The stem of a T-shaped chuck key that is thrown out of its socket when let go; 3,000 a year. Lengths are from the tip.
- Socket: 9.6 mm square with 0.5 mm corner radii, 11 deep, in a flat face 18 mm across with a 14 mm countersink.
- Ejector spring: 1 mm wire, 16 mm outside, bore 14 mm give or take 0.35, 32 mm long when free. It must stand 6 mm past the tip, push against the stem, and stay on it by the grip of its end coil. The other coils must move freely.
- Cross bar: 8 mm round, 150 long, knurled at the middle of its length and pressed in there, at 78, clear of the chuck for the hands.
- Torque: 14 N m.
- Handled with oily gloves and dropped often.

The spring's 32 mm less the 6 past the tip put its shoulder at 26. Just ahead of it is a seat 14.5 mm across and 3 long: 0.5 over the coil's nominal bore, so even the widest coil, at 14.35, still grips. A cone of 16° a side leads the coil on. Further forward the stem is 12.8 mm, free of the other coils.

The square is 9.5 mm and 12 long, a little more than the socket's depth. At 14 N m it is twisted with 14,000/(0.208 × 9.5³) = 79 MPa, which is easy for C45; the tip is hardened against wear.

The stem is turned from 16 mm bright bar, which needs no cut on its main diameter. The square is milled, and the cross hole reamed to 7.98 mm so that the bar presses in. Blackening finishes it. At 90 mm long, it leaves 8 mm of steel beyond the hole.

The model, in OpenSCAD:

```openscad
// Key shank.

$fn = 96;

eps = 0.01;

BREAK = 0.4;
FRONT_EDGE = 1;
PRESS = 0.02;  // the cross hole is this much under the key bar
SHANK_D = 16;
SHANK_L = 90;
DRIVE_SQUARE = 9.5;
DRIVE_L = 12;
DRIVE_D = 12.8;
BAR_D = 8;
BAR_Z = 78;
SPRING_SHOULDER = 26;
SPRING_SEAT_D = 14.5;
SPRING_SEAT_L = 3;

drive = DRIVE_D / 2;
seat = SPRING_SEAT_D / 2;
shank = SHANK_D / 2;
step = SPRING_SHOULDER - SPRING_SEAT_L;

module section() {
    polygon([
        [0, 0],
        [drive - FRONT_EDGE, 0],
        [drive, FRONT_EDGE],
        [drive, step - SPRING_SEAT_L],
        [seat, step],
        [seat, SPRING_SHOULDER],
        [shank, SPRING_SHOULDER],
        [shank, SHANK_L - FRONT_EDGE],
        [shank - FRONT_EDGE, SHANK_L],
        [0, SHANK_L]
    ]);
}

// Hole down from z = 0, with a 90 degree countersink
module countersink_hole(r, sink_r, depth) {
    translate([0, 0, -depth])
        cylinder(h = depth + eps, r = r);
    translate([0, 0, -sink_r])
        cylinder(h = sink_r + eps, r1 = 0, r2 = sink_r + eps);
}

module key() {
    difference() {
        rotate_extrude()
            section();

        // Flats of the drive square
        for (angle = [0 : 90 : 270])
            rotate([0, 0, angle])
                translate([DRIVE_SQUARE / 2, -SHANK_D / 2, -eps])
                    cube([SHANK_D, SHANK_D, DRIVE_L + eps]);

        // Cross hole for the key bar
        translate([shank, 0, BAR_Z])
            rotate([0, 90, 0])
                countersink_hole((BAR_D - PRESS) / 2, BAR_D / 2 + BREAK, SHANK_D + 1);
    }
}

key();
```
